The wind cover of a fibre splicer turns on this block, which stands on the deck beside a high-voltage electrode. Sizes in mm: x forward from the fibre, y along it from the middle, z up from the deck.

- Held down by M2.5 screws at (29.5, ±12.5), from above.
- Two 4 mm hinge pins on the axis x 50.5, z 11.5, held beyond y ±17. They must not turn or creep, but must come out for service.
- Wave washers on the pins push outward with about 55 N a side.
- The open cover's flat face lies at z 6, forward of the axis, and needs a rest there.
- The electrode ends at x 22, y 0, z 5, is 3.4 across and carries 4 kV. Metal stays 4 mm away.
- A baffle stands on top at z 9, with an M2 screw at (37.5, 0).
- Two 0.8 mm leads come down at (45, 5) and enter the deck at (36.5, 5).
- 2,000 a year.

The washers bend the lugs outward all the time, and plastic would creep under that. I choose die-cast zinc, with the lugs reamed in line so that the pins share one axis.

The lugs are 6 mm thick and about 11 mm wide at the root. With 55 N acting 9.5 mm above the 2 mm foot plate, the stress is 55 x 9.5 / 67, about 8 MPa. A set screw from above locks each pin and lets it out again.

Between the lugs a ledge rises to z 6, where the open cover lies flat on it.

The block itself is hollow. Its rear is cut open around the electrode's end, which leaves more than 4 mm of air to the metal. A second opening lets the leads run down and inside to the deck. The hold-down screws sit in wells with 2 mm of metal under their heads, and a central boss takes the baffle's screw.

CAD program (FreeCAD, mm):

```python
"""Hinge block. x and y are as in the brief; z is 87.5 at the deck."""

import FreeCAD as App
import Part
from FreeCAD import Vector
from math import radians, tan

DRAFT = 1
SHUT_OFF = 3
LEAN = tan(radians(DRAFT))
DECK_Z = 87.5
HOOD_X, HOOD_Y, HOOD_SCREW_Z = 29.5, 12.5, 89.5
HINGE = (50.5, 99)
KNUCKLE_R = 5.5
PIN_D = 4
LUG_Y = (17, 23)
BLOCK_TOP, BAFFLE_SCREW = 96.5, (37.5, 0)


def box(x0, x1, y0, y1, z0, z1, taper=0):
    """A rectangle at z0, drawn to z1 and narrowing by taper."""
    a, b, height = (x1 - x0) / 2, (y1 - y0) / 2, abs(z1 - z0)
    inset = height * tan(radians(taper))
    # a wedge narrows along y, so it is turned to stand along z
    wedge = Part.makeWedge(-a, 0, -b, inset - b, inset - a, a, height, b, b - inset, a - inset)
    wedge = wedge.rotated(Vector(0, 0, 0), Vector(1, 0, 0), 90 if z1 > z0 else -90)
    return wedge.translated(Vector((x0 + x1) / 2, (y0 + y1) / 2, z0))


def block(z0, z1, taper, inset=0):
    """The block's T-shaped outline at z0, drawn to z1 and narrowing by taper."""
    wide = box(23.7 + inset, 39 - inset, -18 + inset, 18 - inset, z0, z1, taper)
    stem = box(30, 44 - inset, -8.5 + inset, 8.5 - inset, z0, z1, taper)
    return wide.fuse(stem).removeSplitter()


def side_profile(points):
    """An outline of (x, z) points, drawn from y = 0 to y = 30."""
    corners = [Vector(px, 0, pz) for px, pz in points]
    return Part.Face(Part.makePolygon(corners + corners[:1])).extrude(Vector(0, 30, 0))


def fin(profile, y0, y1, wide):
    """A side profile between y0 and y1, its flanks drafted away from the height wide."""
    return profile.common(box(30, 70, y0, y1, wide, wide + 17, DRAFT))


def post(x, y, d, z0, z1, taper=0):
    """A boss or hole of diameter d at z0."""
    if not taper:
        return Part.makeCylinder(d / 2, z1 - z0, Vector(x, y, z0))
    height = abs(z1 - z0)
    end = d / 2 - height * tan(radians(taper))
    direction = Vector(0, 0, 1 if z1 > z0 else -1)
    return Part.makeCone(d / 2, end, height, Vector(x, y, z0), direction)


def mirrored(shape):
    """The shape's twin on the other side of y = 0."""
    return shape.mirror(Vector(0, 0, 0), Vector(0, 1, 0))


def hinge_block_room():
    room = block(DECK_Z, BLOCK_TOP - 2, taper=2, inset=1.5)
    ceiling = max(room.Faces, key=lambda face: face.CenterOfMass.z)
    room = room.makeFillet(0.6, ceiling.Edges)
    room = room.fuse(box(20, 27.2, -6.2, 6.2, DECK_Z, BLOCK_TOP, SHUT_OFF))  # 4 mm of air round the electrode's knob
    return room.fuse(box(42, 47, 3.5, 6.5, DECK_Z, 92, SHUT_OFF))  # for the lamps' leads


drilled = True

x, z = HINGE
stop = z - KNUCKLE_R

part = (
    block(DECK_Z, BLOCK_TOP - 1.5, DRAFT)
    .fuse(block(BLOCK_TOP - 1.5, BLOCK_TOP, taper=40, inset=7.5 * LEAN))
    .fuse(box(38, 56, -LUG_Y[1], LUG_Y[1], DECK_Z, DECK_Z + 2))
    .cut(hinge_block_room())
    .fuse(box(53, 56, -LUG_Y[0] - 1, LUG_Y[0] + 1, DECK_Z + 2, stop, DRAFT))  # the open cover rests on this
    .fuse(post(*BAFFLE_SCREW, 4.5, BLOCK_TOP - 2, 90, taper=2))
    .removeSplitter()
)

rib_profile = side_profile(
    [(38.5, DECK_Z + 2), (44.5, DECK_Z + 2), (44.4, 91), (41, 93.5), (38.5, 93.5)]
)
rib = fin(rib_profile, 8, 16.5, DECK_Z + 2)

lug_profile = side_profile([(44.5, DECK_Z), (56, DECK_Z), (x + 4.3, z + 4.5), (x - 4.3, z + 4.5)])
top_edges = [
    edge for edge in lug_profile.Edges
    if edge.CenterOfMass.z > z + 4.4 and edge.BoundBox.YLength > 1
]
lug_profile = lug_profile.makeFillet(4.2, top_edges)
lug = fin(lug_profile, *LUG_Y, DECK_Z)

# the pillar's inner corner is round, and its radius shrinks with the draft
pillar_height = BLOCK_TOP - 1.6 - DECK_Z
corner = Part.makeCone(
    3 - pillar_height * tan(radians(2)), 3, pillar_height, Vector(31, 11, DECK_Z), Vector(0, 0, 1), 90
).rotated(Vector(31, 11, 0), Vector(0, 0, 1), -90)
pillar = (
    box(24.5, 34, 8, 17.5, BLOCK_TOP - 1.6, DECK_Z, taper=2)
    .cut(box(31, 36, 6, 11, DECK_Z - 1, BLOCK_TOP))
    .fuse(corner)
    .removeSplitter()
)

for feature in (rib, lug, pillar):
    part = part.fuse(feature).fuse(mirrored(feature)).removeSplitter()

screw_well = post(HOOD_X, HOOD_Y, 5.7, BLOCK_TOP, HOOD_SCREW_Z, taper=DRAFT).fuse(
    post(HOOD_X, HOOD_Y, 2.9, DECK_Z, HOOD_SCREW_Z)
)
part = part.cut(screw_well).cut(mirrored(screw_well))

if drilled:
    part = part.cut(Part.makeCylinder(PIN_D / 2, 48, Vector(x, -24, z), Vector(0, 1, 0)))
    for y in (-sum(LUG_Y) / 2, sum(LUG_Y) / 2):
        part = part.cut(post(x, y, 2.5, z, z + 5))
    part = part.cut(post(*BAFFLE_SCREW, 2, 90, BLOCK_TOP))

result = part.removeSplitter()
Part.show(result)
```
